This part lifts one corner of the top cloth ply by suction, so that a finger can clamp it. Datum: the top of the ejector's 54 mm flange, on its axis; y towards the corner's tip, z away from the flange.

- Ejector: pilot 28 mm, 5 mm high; suction mouth 12 mm; M3 screws at 22.5 mm radius on +y, −x and −y.
- The stack's surface is the plane z − y = 79 mm. Only a rounded edge along x may touch it, and the corner curls round this edge.
- The finger's pad, 8 × 12 mm, presses the ply with 14 N at z = 52, on the axis.
- Two rubber strips, 47 × 4 × 1.5 mm, are glued into the face along its slanting edges, to grip the ply.
- Release: air at 2 bar, through a G1/8 fitting at the +x end.
- A sensor, 2 mm round and 12 mm long with twin 1 mm fibres, looks at the ply beside the pad.
- 100 a year.

Funnel, grid, air barrel and fibre duct in one piece mean closed hollows, so I sinter it in PA12 with the grid lying level. Powder leaves through the throat, the duct and the barrel's mouth.

The touching edge is a 14 mm barrel with an 8 mm bore. The face behind it is a triangle 90 mm wide, at 45° to the stack. Its heel would stand past the cloth plane, so a 3 mm chamfer sets it 1.3 mm back. The boss for the fitting is shifted back by 2 mm for the same reason.

The grid has 100 holes of 2.2 mm at 3.1 mm pitch. That is about 370 mm² of opening against 154 mm² in the 14 mm throat, so the grid doesn't choke the flow. The grid is 2.5 mm thick.

Seven 0.6 mm holes in the barrel blow the ply off; a drill clears them after printing. The sensor sits in one grid hole, 0.5 mm below the face, and its fibres leave through a 3 mm duct with a 7 mm bend.

CAD program (CadQuery, mm):

```python
"""Head. Suction funnel with its grid, and the barrel round which the ply's corner curls."""

import math
import cadquery as cq

INSERTS, PORT_INSERT, INSERT_GRIP = {4: (5.6, 8.1, 6.3), 5: (6.4, 9.5, 7.1)}, (12, 8, 12.7), 0.08
INSERT_HOLE = {3: 4 - INSERT_GRIP, **{d: row[0] for d, row in INSERTS.items()}}
TILT = 45
RING_D = 54
RING_SCREW_R = 22.5
PILOT_D = 28
PILOT_H = 5
EDGE = 0.5
COLLAR_H, THROAT_D, FUNNEL_H, FACE_H, HEAD_WALL = 15, 32, 44, 52, 2.5
POINT_Y, FACE_W, HEEL_Y, HEEL_EASE = 30, 90, -28, 3
BARREL_Y, BARREL_Z, BARREL_D, BARREL_END, BOSS_D, BOSS_END = -20, 49, 14, -50, 16, 57
BARREL_BORE, SUCTION_D, BOSS_BACK = 8, 14, 2  # boss and stud stand back from the cloth, so that the barrel alone touches it
BLOW_HOLES, BLOW_PITCH, BLOW_D, BLOW_LEAN = 7, 10, 0.6, 15
GRID_ROWS, GRID_PITCH, GRID_D, GRID_Y = 10, 3.1, 2.2, -8.5
STRIP, STRIP_AT, STRIP_SINK = (47, 4, 1.5), (20, 5.4), 0.5
EAR, EAR_T, EAR_WEB = [(-16, 51), (-12, 51), (14, 35), (14, 28), (7, 28), (-16, 43)], 5, 26
COLLAR_HOLE, COLLAR_HOLE_AT = (4, 3), (330, 5)
COLLAR_POCKETS, COLLAR_POCKET = (0, 45, 135, 305), (20.5, 8, 12)
EYE_X = -5 * GRID_PITCH
EYE_Y = GRID_Y
EYE_Z = 8
EYE_SINK = 0.5
EYE_L = 12
POST_D, DUCT_D, DUCT_R = 5, 3, 7


def polar(r, degrees):
    return r * math.cos(math.radians(degrees)), r * math.sin(math.radians(degrees))


def face_corners(inset, radius=2):
    """Where the straight edges and the rounded corners of the head's triangle meet, in order."""
    point, side, heel = POINT_Y - inset * math.sqrt(2), FACE_W / 2 - inset, HEEL_Y + inset
    tips = [cq.Vector(*p) for p in
            [(side, heel), (side, point - side), (0, point), (-side, point - side), (-side, heel)]]
    ends = []
    for before, tip, after in zip(tips[-1:] + tips[:-1], tips, tips[1:] + tips[:1]):
        back, on = before - tip, after - tip
        reach = radius / math.tan(back.getAngle(on) / 2)
        ends += [tip + back.normalized() * reach, tip + on.normalized() * reach]
    return ends[-1:] + ends[:-1]


def face_outline(z, inset):
    """The head's triangle with its heel behind the barrel."""
    corners = face_corners(inset)
    outline = cq.Workplane("XY", origin=(0, 0, z)).moveTo(corners[0].x, corners[0].y)
    for a, b in zip(corners[1::2], corners[2::2] + corners[:1]):
        outline = outline.lineTo(a.x, a.y).tangentArcPoint((b.x, b.y), relative=False)
    return outline.wire()


def funnel(inset):
    """From the round throat to the triangle, each arc running to one of its edges."""
    mouth = face_outline(FUNNEL_H, inset).val()
    corners = face_corners(inset)
    on_throat = lambda p: p.normalized() * (THROAT_D / 2 - inset) + cq.Vector(0, 0, COLLAR_H)
    arcs = [cq.Edge.makeThreePointArc(on_throat(a), on_throat(a.normalized() + b.normalized()), on_throat(b))
            for a, b in zip(corners, corners[1:] + corners[:1])]
    return cq.Solid.makeLoft([cq.Wire.assembleEdges(arcs), mouth], True)


RING_SCREWS = [polar(RING_SCREW_R, a) for a in (90, 180, 270)]  # none at +x, over the ejector's air inlet
BOSS_DY, BOSS_DZ = polar(BOSS_BACK, -TILT)
BARREL_MOUTH = cq.Workplane("YZ", origin=(BOSS_END, BARREL_Y + BOSS_DY, BARREL_Z + BOSS_DZ))
DUCT_WAY = cq.Vector(EYE_X, EYE_Y, 0).normalized()

head = cq.Workplane("XY").circle(RING_D / 2).extrude(COLLAR_H).faces(">Z").edges().fillet(1)
head = head.union(funnel(0)).union(face_outline(FUNNEL_H, 0).extrude(FACE_H - FUNNEL_H))
head = head.cut(funnel(HEAD_WALL)).cut(face_outline(FUNNEL_H, HEAD_WALL).extrude(FACE_H - FUNNEL_H - HEAD_WALL))

seat, floor = PILOT_D / 2 + 0.25, PILOT_H + 0.4
head = head.cut(
    cq.Workplane("XZ")
    .polyline([(0, 0), (seat + EDGE, 0), (seat, EDGE), (seat, floor), (SUCTION_D / 2, floor), (SUCTION_D / 2, EYE_Z + 2),
               (THROAT_D / 2 - HEAD_WALL - 1, COLLAR_H), (THROAT_D / 2 - HEAD_WALL - 1, COLLAR_H + 0.2), (0, COLLAR_H + 0.2)])
    .close()
    .revolve(360, (0, 0, 0), (0, 1, 0))
)

head = head.union(
    cq.Workplane("YZ", origin=(FACE_W / 2 - 1, 0, 0))
    .polyline(EAR).close()
    .moveTo(EAR[3][0] - 4, EAR[3][1] + 4).circle(1.6)  # for a tie
    .extrude(EAR_T)
)
head = head.union(
    cq.Workplane(cq.Plane(origin=(0, *EAR[1]), xDir=(1, 0, 0), normal=(0, EAR[1][1] - EAR[2][1], EAR[2][0] - EAR[1][0])))
    .polyline([(FACE_W / 2, 0), (FACE_W / 2, EAR_WEB), (FACE_W / 2 - EAR_WEB / 2, EAR_WEB / 2.5)]).close()
    .extrude(-3)
)
head = head.cut(
    cq.Workplane("YZ")
    .polyline([(HEEL_Y, FACE_H), (HEEL_Y, FACE_H - HEEL_EASE), (HEEL_Y + HEEL_EASE, FACE_H)]).close()
    .extrude(FACE_W / 2, both=True)
)

barrel, boss = FACE_W / 2 + 1 - BARREL_END, BOSS_END - FACE_W / 2 + 0.5
head = head.union(cq.Workplane("YZ", origin=(FACE_W / 2 + 1, BARREL_Y, BARREL_Z)).circle(BARREL_D / 2).extrude(-barrel))
head = head.union(BARREL_MOUTH.circle(BOSS_D / 2).extrude(-boss))
head = head.cut(BARREL_MOUTH.circle(PORT_INSERT[0] / 2).extrude(-PORT_INSERT[1]))
head = head.cut(BARREL_MOUTH.circle(BARREL_BORE / 2).extrude(-(boss + 2)))
head = head.cut(cq.Workplane("YZ", origin=(FACE_W / 2 - 1, BARREL_Y, BARREL_Z)).circle(BARREL_BORE / 2).extrude(-(barrel - 5)))

head = head.union(cq.Workplane("XY", origin=(EYE_X, EYE_Y, COLLAR_H - 1)).circle(POST_D / 2).extrude(FACE_H - COLLAR_H))

head = head.cut(
    cq.Workplane("XY", origin=(0, BARREL_Y, BARREL_Z))
    .transformed(rotate=(-BLOW_LEAN, 0, 0))
    .rarray(BLOW_PITCH, 1, BLOW_HOLES, 1)
    .circle(BLOW_D / 2)
    .extrude(BARREL_D)
)

grid = [(i * GRID_PITCH, GRID_Y + row * GRID_PITCH)
        for row in range(GRID_ROWS) for i in range(row + 1 - GRID_ROWS, GRID_ROWS - row)]
head = head.cut(cq.Workplane("XY", origin=(0, 0, FACE_H)).pushPoints(grid).circle(GRID_D / 2).extrude(-HEAD_WALL))

for s in (1, -1):
    head = head.cut(
        cq.Workplane("XY")
        .box(STRIP[0] + 0.3, STRIP[1] + 0.3, STRIP[2], centered=(True, True, False))
        .rotate((0, 0, 0), (0, 0, 1), -45 * s)
        .translate((s * STRIP_AT[0], STRIP_AT[1], FACE_H - STRIP_SINK))
    )

head = head.cut(cq.Workplane("XY").pushPoints(RING_SCREWS).circle(1.6).extrude(COLLAR_H))
head = head.cut(cq.Workplane("XY").pushPoints(RING_SCREWS).circle(INSERT_HOLE[3] / 2).extrude(6))

eye_r, duct_top = math.hypot(EYE_X, EYE_Y), FACE_H - EYE_SINK - EYE_L
duct = (
    cq.Workplane(cq.Plane(origin=(0, 0, 0), xDir=DUCT_WAY, normal=DUCT_WAY.cross(cq.Vector(0, 0, 1))))
    .moveTo(eye_r, duct_top)
    .lineTo(eye_r, EYE_Z + DUCT_R)
    .tangentArcPoint((eye_r + DUCT_R, EYE_Z), relative=False)
    .lineTo(RING_D / 2 + 1, EYE_Z)
    .wire()
)
head = head.cut(cq.Workplane("XY", origin=(EYE_X, EYE_Y, duct_top)).circle(DUCT_D / 2).sweep(duct))
head = head.cut(cq.Workplane("XY", origin=(EYE_X, EYE_Y, FACE_H - EYE_SINK)).circle(GRID_D / 2).extrude(-(EYE_L + 1)))

head = head.cut(
    cq.Workplane("YZ", origin=(RING_D / 2, 0, COLLAR_HOLE_AT[1]))
    .circle(COLLAR_HOLE[0] / 2)
    .extrude(-COLLAR_HOLE[1])
    .rotate((0, 0, 0), (0, 0, 1), COLLAR_HOLE_AT[0])
)
head = head.cut(
    cq.Workplane("XY")
    .pushPoints([polar(COLLAR_POCKET[0], a) for a in COLLAR_POCKETS])
    .circle(COLLAR_POCKET[1] / 2)
    .extrude(COLLAR_POCKET[2])
)

result = head
```
